- Trailing-edge control surface of a small flying wing; two per aircraft, 300 a year.
- Datum: middle of the hinge line, x along it, y aft.
- Wing cut-out: 445 long, with a flat front face at y = −0.4. The wing's trailing edge is at y = 31, 1.4 thick, and its surfaces open forward by 0.09 per mm on each side.
- Swings 20° up and down.
- Hinges: four pinned points with 2.4 mm shanks, 10 long, at x = ±65 and ±195.
- A control horn and its backplate are clamped on by two M2 screws, 7.4 apart, at y = 15.
- Load: 0.125 N·m about the hinge at 40 m/s, fed in at the horn.
- Petrol, oily exhaust, knocks on landing.

This is a plain wedge of constant section, so it can be sawn straight from cedar. Cedar is light and holds glued hinges, and paint keeps oil out.

It is 443 long, for a 1 mm gap at each end, and at most 6.6 thick, so it continues the wing's surfaces. The nose decides whether it moves at all. Left square, its corner would swing 0.8 ahead of the hinge line at 20° and hit the wing's face at 0.4. Bevelling both sides at 30° to a land 1.2 high leaves more than 0.5 clear at either end of travel.

The hinge holes are 2.5 wide and 10.5 deep, countersunk so that the knuckles sink in and the gap stays small. The horn's two 2.2 holes go right through at mid-length, so each half of the surface twists under only half of the torque.

The part in build123d (millimetres):

```python
"""Elevon."""

import math
from build123d import *

SIDES = (1, -1)
CHORD = 682
TAIL_HALF, TAIL_SLOPE = 0.7, 0.09
HINGE_LINE, HINGE_GAP = 651, 0.4
ELEVON_LENGTH = 443
NOSE_LAND, NOSE_BEVEL = 0.6, 30
ELEVON_HINGES = (-195, -65, 65, 195)
HINGE_HOLE = 2.5
HINGE_SINK = 4.4
HINGE_DEPTH = 10.5
HORN_AT = 15
HORN_SCREWS = 3.7
SCREW_HOLE = 2.2
MAX_Z = (Align.CENTER, Align.CENTER, Align.MAX)
CUT = Mode.SUBTRACT


def wedge_half(ahead):
    """Half thickness so far ahead of a trailing edge."""
    return TAIL_HALF + TAIL_SLOPE * ahead


def hinge_holes(places, way_in, depth):
    """Countersunk holes for the hinge shanks, on one side of the hinge line."""
    with Locations(*(Plane((x, way_in * HINGE_GAP, 0), z_dir=(0, -way_in, 0)) for x in places)):
        Cylinder(HINGE_HOLE / 2, depth, align=MAX_Z, mode=CUT)
        Cone(HINGE_HOLE / 2, HINGE_SINK / 2, (HINGE_SINK - HINGE_HOLE) / 2, align=MAX_Z, mode=CUT)


def surface_section(chord):
    """A wedge behind the hinge line, its nose bevelled for the throw."""
    bevel = math.tan(math.radians(NOSE_BEVEL))
    shoulder = (HINGE_GAP + bevel * (wedge_half(chord) - NOSE_LAND)) / (1 + bevel * TAIL_SLOPE)
    upper = [(chord, TAIL_HALF), (shoulder, wedge_half(chord - shoulder)), (HINGE_GAP, NOSE_LAND)]
    return upper + [(y, -z) for y, z in reversed(upper)]


def surface_holes(hinges, horn):
    hinge_holes(hinges, 1, HINGE_DEPTH)
    with Locations(*((horn[0] + side * HORN_SCREWS, horn[1], 0) for side in SIDES)):
        Cylinder(SCREW_HOLE / 2, 20, mode=CUT)


with BuildPart() as elevon:
    with BuildSketch(Plane.YZ):
        Polygon(*surface_section(CHORD - HINGE_LINE), align=None)
    extrude(amount=ELEVON_LENGTH / 2, both=True)
    surface_holes(ELEVON_HINGES, (0, HORN_AT))

result = elevon.part
```
